- Carries the rotor of a servo motor and drives a pulley, coupling or gearbox.
- Datum: the shoulder behind the output end; lengths run back from it.
- Output: 24 k6 x 50 ahead of the shoulder, key 8 x 7 x 40, M8 centre thread.
- Front bearing 35 x 17, from 7 to 24, inner ring 46.8 outside; circlip 35 x 1.5 ahead of it. A fixed ring with a 35.4 bore surrounds the shaft from 0.8 to 4.8.
- Two rotor cores, bore 40, from 45 to 105, pressed on from behind.
- Rear bearing 25 x 15, from 120 to 135.
- Encoder hub, bore 10, from 142 to 154, held by an M4 screw reaching 8 mm in.
- Loads: 30.8 Nm, 1,500 N radial at mid-output, 300 N axial, 4,000 rpm.

Everything slides on from one end or the other, so the diameters fall both ways from a 44 mm collar. The collar stops the front bearing on one side and the cores on the other, and stays inside the bearing's inner ring.

C45 turned from bar is strong enough. At the 23.5 mm relief by the shoulder, 37.5 Nm of bending gives 29 MPa and the torque 12 MPa, before notch effects.

Bearing seats are 0.01 mm tight and the core seat 0.035 mm, with a 3 mm lead-in so that the cores start straight. The encoder stub has 0.02 mm of play, because that hub is held by its screw. Seats are ground between centres; reliefs 2 mm wide let the wheel run out at each shoulder.

The circlip's groove keeps the front ring against the collar when the shaft is pushed inward. The keyway is 0.03 mm narrower than the key and grips it.

The part in FreeCAD (millimetres):

```python
"""Shaft."""

from math import radians, tan
import FreeCAD as App
import Part
from FreeCAD import Vector

CHAMFER = 0.5
NOSE_TAP = (8, 6.8, 19, 25)
TAIL_TAP = (4, 3.3, 10, 14)
FRONT_BEARING, REAR_BEARING = (35, 46.8, 72, 17), (25, 33.6, 52, 15)
FRONT_Z, REAR_Z = 7, 120
FRONT_BACK, REAR_BACK = FRONT_Z + FRONT_BEARING[3], REAR_Z + REAR_BEARING[3]
SHAFT_GROOVE = (33, 1.6)  # DIN 471: diameter, width
SHAFT_D, SHAFT_OUT, NOSE_CONE = 24, 50, 12.2
KEY = (40, 8, 7)
KEY_DEEP = 4
KEYWAY = KEY[1] - 0.03  # P9
COLLAR_D, CORE_BORE, NECK_D, STUB_D, SHAFT_END, TAIL_CONE = 44, 40, 31, 10, 154, 6.7
BEARING_TIGHT, CORE_TIGHT, STUB_PLAY, LEAD_IN = 0.01, 0.035, 0.02, 3
RELIEF_W, RELIEF_DEEP = 2, 0.25
STACK_Z, STACK = 45, 60
STACK_END = STACK_Z + STACK
STEPS = [(SHAFT_D, -SHAFT_OUT, 0), (FRONT_BEARING[0] + BEARING_TIGHT, 0, FRONT_BACK), (COLLAR_D, FRONT_BACK, STACK_Z),
         (CORE_BORE + CORE_TIGHT, STACK_Z, STACK_END + LEAD_IN), (NECK_D, STACK_END + LEAD_IN, REAR_Z),
         (REAR_BEARING[0] + BEARING_TIGHT, REAR_Z, REAR_BACK), (STUB_D - STUB_PLAY, REAR_BACK, SHAFT_END)]
RELIEFS = {0: -RELIEF_W, 1: FRONT_BACK - RELIEF_W, 3: STACK_Z, 5: REAR_Z, 6: REAR_BACK}  # ground steps, and where their reliefs start


def turned(points):
    """A solid of revolution about Z, from (radius, z) points."""
    points = [Vector(r, 0, z) for r, z in points]
    face = Part.Face(Part.makePolygon(points + points[:1]))
    return face.revolve(Vector(0, 0, 0), Vector(0, 0, 1), 360)


def tube(outer, inner, z0, z1):
    base = Vector(0, 0, z0)
    return Part.makeCylinder(outer / 2, z1 - z0, base).cut(Part.makeCylinder(inner / 2, z1 - z0, base))


def cone(d, z0, z1, draft):
    """A cone, d across at z0, that narrows toward z1."""
    height = abs(z1 - z0)
    return Part.makeCone(d / 2, d / 2 - height * tan(radians(draft)), height, Vector(0, 0, z0), Vector(0, 0, z1 - z0))


def tapped(thread, drill, thread_deep, drill_deep):
    """A blind tapped hole, down from z = 0."""
    return turned([(0, 0), (thread / 2, 0), (thread / 2, -thread_deep), (drill / 2, -thread_deep), (drill / 2, -drill_deep),
                   (0, -drill_deep - drill / 2 / tan(radians(70)))])


profile = [(0, -SHAFT_OUT)]
for step, (d, z0, z1) in enumerate(STEPS):
    r = d / 2
    if step <= 2:
        profile += [(r - CHAMFER, z0), (r, z0 + CHAMFER)]
    else:
        profile.append((r, z0))
    if step >= 2:
        length = LEAD_IN if step == 3 else CHAMFER  # lead-in for the rotor cores
        profile += [(r, z1 - length), (r - CHAMFER, z1)]
    else:
        profile.append((r, z1))
profile.append((0, SHAFT_END))
shaft = turned(profile)

for step, z in RELIEFS.items():
    shaft = shaft.cut(tube(COLLAR_D, STEPS[step][0] - 2 * RELIEF_DEEP, z, z + RELIEF_W))
shaft = shaft.cut(tube(COLLAR_D, SHAFT_GROOVE[0], FRONT_Z - SHAFT_GROOVE[1], FRONT_Z))

nose = App.Placement(Vector(0, 0, -SHAFT_OUT), App.Rotation(Vector(1, 0, 0), 180))
tail = App.Placement(Vector(0, 0, SHAFT_END), App.Rotation())
for end, hole, mouth in ((nose, NOSE_TAP, NOSE_CONE), (tail, TAIL_TAP, TAIL_CONE)):
    for tool in (tapped(*hole), cone(mouth, 0, -mouth / 2, 30)):
        shaft = shaft.cut(tool.transformed(end.toMatrix()))

x, r = SHAFT_D / 2 - KEY_DEEP, KEYWAY / 2
low, high = -SHAFT_OUT / 2 - KEY[0] / 2, -SHAFT_OUT / 2 + KEY[0] / 2
a, b = Vector(x, -r, low + r), Vector(x, r, low + r)
c, d = Vector(x, r, high - r), Vector(x, -r, high - r)
slot = Part.Wire([
    Part.Arc(a, Vector(x, 0, low), b).toShape(),
    Part.LineSegment(b, c).toShape(),
    Part.Arc(c, Vector(x, 0, high), d).toShape(),
    Part.LineSegment(d, a).toShape(),
])
shaft = shaft.cut(Part.Face(slot).extrude(Vector(KEY[2], 0, 0)))

result = shaft.removeSplitter()
Part.show(result)
```
